- Closes a grease-packed gear case from below, under a 460 mm long skate that drives over factory floors.
- Heights are from the floor, lengths from the skate's middle, widths from the inner wall's motor-side face.
- Two walls stand on it, at widths 0 to 15 and 67 to 79. Their lower edges are at 20 beyond 122 from the middle; nearer in, the first will be cut to follow the cover and the second is open.
- Each wall has M6 threads in its lower edge at 132 and 200 to both sides of the middle.
- Two gears of 108 mm tip diameter turn inside, 67 to each side of the middle, axes at 65.
- A 3 mm upright plate will be welded on at widths 76 to 79.
- The skate's wheels turn beside it, with their inner faces at width 81.
- It must pass floor steps of 4 mm, and slide over small debris instead of catching it.
- 600 a year.

The gears come down to 11 mm above the floor, so almost the whole depth is spoken for. I use 3 mm sheet with its belly from 7 to 10 mm: 1 mm under the teeth, and 7 mm of air below.

The belly is flat for 85 mm to each side of the middle. Then it ramps up 10 mm over 30 mm of length, about 18 degrees, so the pan rides over what lies on the floor. Beyond the ramps, flat ends lie against the walls' edges at 20 mm, with eight 6.6 mm holes for the M6 screws. The joints take a bead of sealant, which keeps the grease in, also along the belly, where the first wall is cut 0.5 mm clear of the sheet.

One blank with four shallow bends gives this shape. A drawn pan would need a press tool that 600 pieces a year hardly repay. S235 folds and welds easily. The pan is 80 mm wide, so it covers both walls and stays 1 mm clear of the wheels. Its cut edges are broken with a grinder, as hands meet them underneath, and it is painted after welding.

The part in CadQuery (millimetres):

```python
"""Gear pan. Shuts the gear case below; its ramps ride over what lies on the floor. Drawn where it stands:
x counts from the skate's middle, so that the brief's width 0 lies at x = 134; y runs along the skate, z up from the floor"""

import math

import cadquery as cq

CLEAR = {3: 3.4, 4: 4.5, 5: 5.5, 6: 6.6, 8: 9, 10: 11, 12: 13.5}  # clearance holes
LENGTH = 460
PLATE = 12
HEAVY_PLATE = 15
WALL_DEEP = 20  # lower edge of the two walls, beyond the belly and its ramps
BAY_X = 134  # half the motor bay
INNER_X = BAY_X + HEAVY_PLATE
GEAR_FACE = 50
GEAR_PLAY = 1  # to each wall
PAN_T = 3
PAN_LOW = 7
PAN_BELLY = (85, 115)  # half its flat, and where its ramps run out
PAN_SCREW_Y = (132, 200)
CASE_W = GEAR_FACE + 2 * GEAR_PLAY
CASE_X = INNER_X + CASE_W
CASE_OUT = CASE_X + PLATE
BOTH = (-1, 1)

PAN_SCREWS = [s * y for s in BOTH for y in PAN_SCREW_Y]
PAN_HALF = [(PAN_BELLY[0], PAN_LOW), (PAN_BELLY[1], WALL_DEEP - PAN_T), (LENGTH / 2, WALL_DEEP - PAN_T)]
RAMP = math.atan2(WALL_DEEP - PAN_T - PAN_LOW, PAN_BELLY[1] - PAN_BELLY[0])
MITRE = PAN_T * math.tan(RAMP / 2)
PAN_TOP = [(y - MITRE, z + PAN_T) for y, z in PAN_HALF[:2]] + [(LENGTH / 2, WALL_DEEP)]
PAN_SECTION = [(-y, z) for y, z in PAN_HALF[::-1]] + PAN_HALF + PAN_TOP[::-1] + [(-y, z) for y, z in PAN_TOP]
PAN_HOLES = [(x, y) for x in (BAY_X + HEAVY_PLATE / 2, CASE_X + PLATE / 2) for y in PAN_SCREWS]


def at_bend(edge):
    return abs(edge.Center().y) < PAN_BELLY[1] + 1


pan = (
    cq.Workplane("YZ", origin=(BAY_X, 0, 0))
    .polyline(PAN_SECTION)
    .close()
    .extrude(CASE_OUT + GEAR_PLAY - BAY_X)
)
# bends have an inner radius of PAN_T
pan = pan.edges("|X").filter(at_bend).edges("not (<Z or >Z)").fillet(PAN_T)
pan = pan.edges("|X").filter(at_bend).edges("<Z or >Z").fillet(2 * PAN_T)

screw_holes = cq.Workplane("XY").pushPoints(PAN_HOLES).circle(CLEAR[6] / 2).extrude(WALL_DEEP + 1)

result = pan.cut(screw_holes)
```
